- The front half of the right-hand grip on an underwater scooter. A gloved hand, 90 mm across the fingers, hangs from it.
- Datum: X along the grip from the hull, Y up across it, Z toward the nose. The rear half meets it at Z = 0.
- Hull end: a flat face through X -1.2, leaning 18.5 degrees from square, with its top toward the hull. Outer end: a pod of radius 55 about X 151, Y 23.5, lying along Z.
- Load: 150 N toward -Z, anywhere along the grip.
- The pod's tongue has its front face at Z 2. A 2.9 mm tapping screw comes through it from behind at X 92.
- Two 2.2 mm tapping screws come from the rear half at X 52, Y ±7.4.
- Two tabs on the rear half locate this one, and need pockets in its side walls. They run from X 56 to X 71, from Y ±11.15 to Y ±12.15, and reach Z 1.5.
- A trigger button, 33 x 17 mm with round ends, slides along Z at X 26.5. Its flange must stop at Z 7; its face stands at Z 22.
- A lock's sprung nib, tip at Z 6, must click at X 75 and X 70.
- Sea water and sun. 10,000 a year.

The hand's pull must reach the tongue and the rear half without working the screws loose. A post 6.4 mm across stands on the tongue, so the load presses instead of pulling: 150 N on about 24 mm2 is about 6 MPa.

The material is PC-ABS for toughness, injection moulded with a 2.5 mm wall. The half is 27 mm wide and 14.5 mm deep, with a spine to 17 mm along the front that stiffens it and gives the fingers an edge. It flares toward the pod. Both ends are cut to fit their neighbours.

The trigger's opening removes the middle of the front wall, so a collar 38 x 22 mm surrounds it. The collar's inner end, at Z 7, is the flange's stop. Clearance is 0.25 mm a side there, and the opening widens outward so that sand can escape.

A thin rib along the middle has two notches, 5 mm apart, for the lock's nib. Bending at the trigger's opening is to be tested.

The model, in CadQuery:

```python
"""Right front grip."""

import math
import cadquery as cq

SIDES = (1, -1)
draft, fine_draft = 0.7, 0.55
span = 500
pod_r = 55
pod_x, pod_z = span / 2 - pod_r, pod_r
pod_waist = 70
lean = 0.03
pilot = 2.3
boss_d = 6.4
small_pilot = 1.7
small_boss_d = 4.6
grip_x, grip_z, grip_droop = 46, 87, 21
grip_half, grip_deep, grip_round, grip_wall = 13.5, 14.5, 11, 2.5
spine_half, spine_deep, spine_round = 6.5, grip_deep + 2.5, 5
trigger_at, trigger_l, trigger_w, trigger_face = 26.5, 33, 17, 22
trigger_seat = 7
middle_screw_at = 52
middle_screw_off = 7.4
outer_screw_at = 92
lock_travel = 5
detent_at = 75
flare_x, flare = 142, 5
tongue_t = 4


def post(at, z0, z1, d, taper):
    """A round of diameter d at its start, narrowing by taper degrees toward its end."""
    height = abs(z1 - z0)
    less = height * math.tan(math.radians(taper))
    way = cq.Vector(0, 0, 1 if z1 > z0 else -1)
    return cq.Solid.makeCone(d / 2, d / 2 - less, height, cq.Vector(*at, z0), way)


def slab(w, l, r, z0, z1, taper=0.0, at=(0, 0)):
    """A rounded rectangle, w by l at z0, narrowing by taper degrees toward z1."""
    outline = cq.Sketch().rect(w, l).vertices().fillet(r)
    return cq.Workplane("XY", origin=(*at, z0)).placeSketch(outline).extrude(z1 - z0, taper=taper)


def rib(a, b, root, z0, z1, taper=draft):
    """A drafted wall along X from a to b, as thick as root at z0."""
    length, height = b - a, z1 - z0
    less = height * math.tan(math.radians(taper))
    wall = cq.Solid.makeWedge(length, height, root, less, less, length - less, root - less)
    return cq.Workplane(obj=wall).rotate((0, 0, 0), (1, 0, 0), 90).translate((a, root / 2, z0))


def pilot_hole(at, mouth, end, d=pilot):
    """A cored hole for a self-tapping screw."""
    return post(at, mouth, end, d + 0.1, fine_draft)


def polar(r, angle):
    return r * math.cos(math.radians(angle)), r * math.sin(math.radians(angle))


def thruster():
    """Z runs aft along the propeller's axis, X points up."""
    return cq.Location(cq.Plane((pod_x, 0, pod_z), (0, 0, 1), (0, 1, 0)))


def grip():
    """X runs outward along the grip, Z points to the nose."""
    along, down = polar(1, grip_droop)
    return cq.Location(cq.Plane((grip_x, pod_waist, grip_z), (along, 0, -down), (0, -1, 0)))


def grip_loft(inset, half, low, high, radius):
    """A bar along the right grip, from low to high above its seam, flared toward the pod."""
    along, down = polar(1, grip_droop)
    rows = []
    for x in range(42, 153, 5):
        at = cq.Plane(((x - grip_x) / along, 0, 0), (-down, along, 0), (along, down, 0))
        grow = flare * math.exp((min(x, flare_x + 5) - flare_x) / 8)
        top = (half - inset) / along + grow
        bottom = (half - inset) / along + grow / 4
        deep = high - inset + grow / 2
        corners = [
            (top, low, 0),
            (top - deep * lean, deep, 0),
            (deep * lean - bottom, deep, 0),
            (-bottom, low, 0),
        ]
        face = cq.Face.makeFromWires(cq.Wire.makePolygon([cq.Vector(*c) for c in corners], close=True))
        rounded = face.fillet2D(radius - inset, [v for v in face.Vertices() if v.Center().y > low + 1])
        rows.append(rounded.outerWire().moved(cq.Location(at)))
    return cq.Workplane(obj=cq.Solid.makeLoft(rows))


def grip_body(inset=0.0):
    """The front half of the right grip, with the spine that runs along it."""
    bar = grip_loft(inset, grip_half, -inset, grip_deep, grip_round)
    return bar.union(grip_loft(inset, spine_half, grip_deep / 2, spine_deep, spine_round))


def grip_ends():
    """Belly and pod as the right grip meets them."""
    belly_plane = cq.Plane((grip_x - 1.15, pod_waist, grip_z), (0.043, 0, 1), (1, 0.013, -0.043))
    belly = cq.Workplane(belly_plane).rect(80, 80).extrude(-20).val()
    pod = post((0, 0), pod_waist + 4, pod_waist - 30, 2 * pod_r + 0.2, -draft).moved(thruster())
    return [solid.moved(grip().inverse) for solid in (belly, pod)]


middle_screws = [(middle_screw_at, s * middle_screw_off) for s in SIDES]

at, rib_z = (trigger_at, 0), trigger_seat - 1.7

inside = (
    slab(trigger_l + 5, trigger_w + 5, 10, trigger_seat, spine_deep, -draft, at)
    .union(rib(trigger_at + trigger_l / 2 + 2.2, detent_at + 5, 1.6, rib_z, spine_deep + 1, -draft))
    .union(cq.Workplane(obj=post((outer_screw_at, 0), tongue_t / 2, grip_deep + 5, boss_d, -draft)))
)
for p in middle_screws:
    inside = inside.union(cq.Workplane(obj=post(p, 0, grip_deep, small_boss_d, -draft)))
inside = inside.intersect(grip_body(grip_wall / 2))

surround = (
    slab(trigger_l + 5, trigger_w + 5, 10, trigger_seat, spine_deep + 1, 2, at)
    .faces(">Z")
    .edges()
    .fillet(1)
    .cut(grip_body(grip_wall / 2))
)

half = grip_body().cut(grip_body(grip_wall))
for end in grip_ends():
    half = half.cut(cq.Workplane(obj=end))
half = (
    half.union(inside)
    .union(surround)
    .cut(slab(trigger_l + 0.5, trigger_w + 0.5, 7.75, trigger_seat - 0.1, trigger_face, -1, at))
    .cut(cq.Workplane(obj=pilot_hole((outer_screw_at, 0), tongue_t / 2, spine_deep - 0.5)))
)
for p in middle_screws:
    half = half.cut(cq.Workplane(obj=pilot_hole(p, 0, 8.5, small_pilot)))
for x in (detent_at, detent_at - lock_travel):
    half = half.cut(
        cq.Workplane("XZ")
        .polyline([(x - 1.9, rib_z - 0.3), (x, rib_z + 1), (x + 1.9, rib_z - 0.3)])
        .close()
        .extrude(2, both=True)
    )
half = half.cut(
    cq.Workplane("XY", origin=((middle_screw_at + detent_at) / 2, 0, -1))
    .pushPoints([(0, s * (grip_half - 2.2)) for s in SIDES])
    .rect(detent_at - middle_screw_at - 7.6, 2)
    .extrude(2.7)
)

result = half
```
